A ratchet pawl needs a pivot on the main wheel of a toy's clockwork. Take the wheel's upper face as datum.

The wheel is 0.8 mm thick, with a 1.3 mm hole for your part. The pawl is 1 mm thick, with a 2 mm bore in an eye 3.4 mm across. It must swing freely by about 10° and not lift off.

Another wheel passes 2.15 mm above the datum. A fixed cup lies 1.25 mm below the wheel's lower face, so the back has little room as well.

If the key is forced backwards, the pawl pushes sideways on the pivot with 54 N. The pivot must never work loose, as the motor is closed for good. 2,000 a year, running in a trace of oil.

A shoulder rivet does the whole job in one piece: pivot, retaining head and fixing. It is turned from C10C, which is soft enough to rivet over without cracking.

The 1.92 mm shoulder seats on the wheel and carries the pawl with 0.08 mm of play. It is 1.15 mm long, so riveting cannot pinch the 1 mm pawl. The 3 mm head is 0.4 mm thick and ends 1.55 mm above the wheel, 0.6 mm below the passing one.

The 1.25 mm spigot goes through the wheel, and its tail is riveted to a head 1.9 mm across and 0.35 mm high. That leaves 0.9 mm to the cup.

At 54 N, acting about 0.58 mm above the wheel, the spigot bends at 54 × 0.58 / 0.19 = 165 MPa.

The model, in CadQuery:

```python
"""Click stud, riveted. z = 0 is the wheel's lower face, so the brief's datum is at z = 0.8; the retaining head is at the top."""

import cadquery as cq

PEEN_H = 0.35
PLAY = 0.08
WHEEL_T = 0.8
RATCHET_X = 0.9
RATCHET_T = 1
CLICK_BORE = 2
STUD_HEAD, STUD_HEAD_H, STUD_HOLE, STUD_PEEN = 3, 0.4, 1.3, 1.9


def turned(steps, start):
    """A shaft along z from start, through cylinders (diameter, to)."""
    shaft = cq.Workplane("XY")
    for d, to in steps:
        shaft = (
            shaft.copyWorkplane(cq.Workplane("XY", origin=(0, 0, start)))
            .circle(d / 2)
            .extrude(to - start)
        )
        start = to
    return shaft


def peen(d, head, bent):
    """Diameter and length of a rivet's tail beyond its sheet."""
    return (head, PEEN_H) if bent else (d, PEEN_H * (head / d) ** 2)


def stud_steps(bent):
    spigot, shoulder = STUD_HOLE - 0.05, RATCHET_X + RATCHET_T + 0.05
    d, length = peen(spigot, STUD_PEEN, bent)
    return [(d, 0), (spigot, WHEEL_T), (CLICK_BORE - PLAY, shoulder), (STUD_HEAD, shoulder + STUD_HEAD_H)], -length


bent = True

result = turned(*stud_steps(bent))
```
